- Turns a model boat's propeller from a coupling at the other end of a long tube.
- All positions in mm from the propeller end.
- Propeller hub: 3.6 to 15.6, bore 2.2, held against a collar by an M2 nut 2.2 high on its aft side.
- Drive collar: 15.6 to 21.6, bore 2.05, one M1.6 set screw at its middle.
- Plastic bushes for a 2 mm shaft, centred at 25, 148.5 and 272.
- Coupling socket: 285.5 to 294.5, bore 2.05, one M1.2 set screw at 291.
- Torque up to 7.7 mN·m. Thrust leaves through the collar.
- It runs at 2,250 rpm, and at 3,900 out of the water.
- For service it is drawn out through the bushes toward the propeller.
- Fresh water. Ten a year.

The bores call for 2 mm stock rod. Twisting it with 7.7 mN·m gives 16 x 7.7 / (π x 2³) = 5 MPa, so strength doesn't choose the material. Free-cutting brass doesn't rust, runs well in plastic, and threads and mills easily at this size.

Whirling is the real risk in a shaft this thin. With 123.5 mm between bushes, the bare shaft first whirls at about 10,000 rpm. The overhanging propeller and coupling lower that to an estimated 8,300, still well over 3,900.

The shaft is 294 mm long, which leaves 0.5 mm at the bottom of the coupling. The M2 thread is 5 mm long and runs 1.4 mm into the hub, so that the nut can pull tight. Under each set screw there is a flat 4 mm long and 0.25 mm deep. The screw's burr stays below the round surface, and the shaft still slides out through its bushes. Both ends are chamfered 0.3 mm to enter them.

The part in CadQuery (millimetres):

```python
"""Propeller shaft. The end at z = 0 is threaded M2 for the propeller's nut."""

import cadquery as cq

SHAFT_D = 2
END_CHAMFER = 0.3
FLAT_DEPTH, FLAT_L = 0.25, 4  # flats for the set screws
TUBE_TOP_S = 12
TUBE_L = 250
TUBE_END_S = TUBE_TOP_S - TUBE_L
TUBE_BUSH_FLANGE = 1  # thickness of the end bush's flange, which stands beyond the tube's end
COUPLING_S = 24
COUPLING_BORE_L = 9
COUPLING_SCREW_IN = 5.5
SHAFT_GAP = 0.5  # between the propeller shaft and the end of the coupling's bore
PROP_SHAFT_L = 294
PROP_SHAFT_S = COUPLING_S + COUPLING_BORE_L - SHAFT_GAP - PROP_SHAFT_L
WASHER_T = 0.8
THRUST_PLAY = 0.05
WASHER_S = TUBE_END_S - TUBE_BUSH_FLANGE - THRUST_PLAY - WASHER_T
COLLAR_L = 6
COLLAR_S = WASHER_S - THRUST_PLAY - COLLAR_L
PROP_SHAFT_FLATS = [COLLAR_S + COLLAR_L / 2 - PROP_SHAFT_S, COUPLING_S + COUPLING_SCREW_IN - PROP_SHAFT_S]
length = PROP_SHAFT_L
flats = PROP_SHAFT_FLATS

rod = (
    cq.Workplane("XY")
    .circle(SHAFT_D / 2)
    .extrude(length)
    .faces("<Z or >Z")
    .edges()
    .chamfer(END_CHAMFER)
)
flat_cuts = (
    cq.Workplane("XY")
    .pushPoints([(SHAFT_D - FLAT_DEPTH, 0, z) for z in flats])
    .box(SHAFT_D, SHAFT_D, FLAT_L)
)

result = rod.cut(flat_cuts)
```
